The driven rear wheels of a small pull-back car each need a hub that joins a soft tyre to a steel axle. Taking the axle's end as datum, the axle is 1.2 mm in diameter and knurled over its last 3 mm, and the chassis wall lies 5.45 mm inboard. The tyre is 13.6 mm in diameter and reaches from 2.8 mm inboard to 1.4 mm outboard. Its bore is 7.35 mm, with a relief of 8.05 mm at the inner edge, and widens to 8.8 mm from 0.7 mm outboard. Each wheel carries up to 14 N when a child leans on the car, and drives with about 0.2 N mm. Nothing may stand more than 2.5 mm outside the axle's end. The yearly number is 400,000.

The hub must grip both neighbours without further parts. I mould it in ABS, which is tough enough to be pressed over a knurl.

A 3 mm boss reaches 5.2 mm inboard along the axle and stops 0.25 mm short of the chassis wall. The tyre's middle lies within that length, so the 14 N doesn't act beyond the grip. The bore is 1.18 mm and blind: the hub bottoms on the axle's end, which sets the track and covers the steel.

The tyre stretches by 0.25 mm over a 7.6 mm barrel. An 8.6 mm flange outside and a bead, 0.3 mm high, inside keep it from walking off. That groove needs two slides in the mould. Between boss and barrel the hub is hollow, with a barrel wall of about 1 mm, so no thick section sinks. Three shallow fields on the face leave spokes.

The model, in build123d:

```python
"""Rear hub. z runs outward along the axle from its middle, so the axle's end is at z = 13.5."""

from functools import cache
from build123d import *

GRIP = 0.02  # on the diameter of a pressed steel part, whose knurl stands higher and bites
LEAD_IN = 0.2
AXLE_D, AXLE_LENGTH = 1.2, 27
TYRE_W = (10.7, 14.9)
HUB_BARREL_D = 7.6
HUB_FACE_D = 8.6
HUB_FACE_W = (14.2, 15.6)
HUB_CAP_D, HUB_BOSS_D, HUB_BOSS_W, HUB_BEAD = 4.6, 3, 8.3, 0.3
SPOKES, SPOKE_SPAN, SPOKE_DEPTH = 3, 55, 0.25


def outline(plane, corners):
    points = [corner[:2] for corner in corners]
    anticlockwise = sum(a[0] * b[1] - a[1] * b[0] for a, b in zip(points, points[1:] + points[:1])) > 0
    with BuildSketch(plane) as face:
        Polygon(*(points if anticlockwise else points[::-1]), align=None)
        for u, v, radius in (corner for corner in corners if len(corner) > 2):
            fillet(face.vertices().sort_by_distance((u, v, 0))[0], radius)
    return face.sketch


def turned(profile):
    """A body of revolution about z from corners (radius, height)."""
    with BuildPart() as body:
        revolve(outline(Plane.XZ, profile), Axis.Z)
    return body.part


def spoke_fields(profile):
    """The sunk fields between the spokes of a wheel's face."""
    with BuildPart() as fields:
        for k in range(SPOKES):
            revolve(outline(Plane.XZ.rotated((0, 0, k * 360 / SPOKES)), profile), Axis.Z, SPOKE_SPAN)
    return fields.part


@cache
def make_rear_hub():
    barrel, face, cap, boss, hole = HUB_BARREL_D / 2, HUB_FACE_D / 2, HUB_CAP_D / 2, HUB_BOSS_D / 2, (AXLE_D - GRIP) / 2
    inner, (under, top) = TYRE_W[0], HUB_FACE_W
    with BuildPart() as hub:
        add(turned([(0, AXLE_LENGTH / 2), (hole, AXLE_LENGTH / 2), (hole, HUB_BOSS_W + LEAD_IN), (hole + LEAD_IN, HUB_BOSS_W), (boss, HUB_BOSS_W),
            (boss + 0.08, under), (barrel - 1.05, under), (barrel - 1, inner),
                    (barrel - 0.1, inner), (barrel + HUB_BEAD, inner + 0.6), (barrel, inner + 0.9), (barrel, under), (face, under), (face, top - 0.6, 0.3),
                    (cap + 0.7, top + 0.05, 1.5), (cap + 0.1, top), (cap, top - 0.2), (0, top - 0.2)]))
        add(spoke_fields([(face + 0.1, top + 1), (face + 0.1, top - 0.85), (cap + 0.7, top + 0.05 - SPOKE_DEPTH, 1.5), (cap + 0.05, top - 0.25),
            (cap + 0.05, top + 1)]), mode=Mode.SUBTRACT)
    return hub.part


result = make_rear_hub()
```
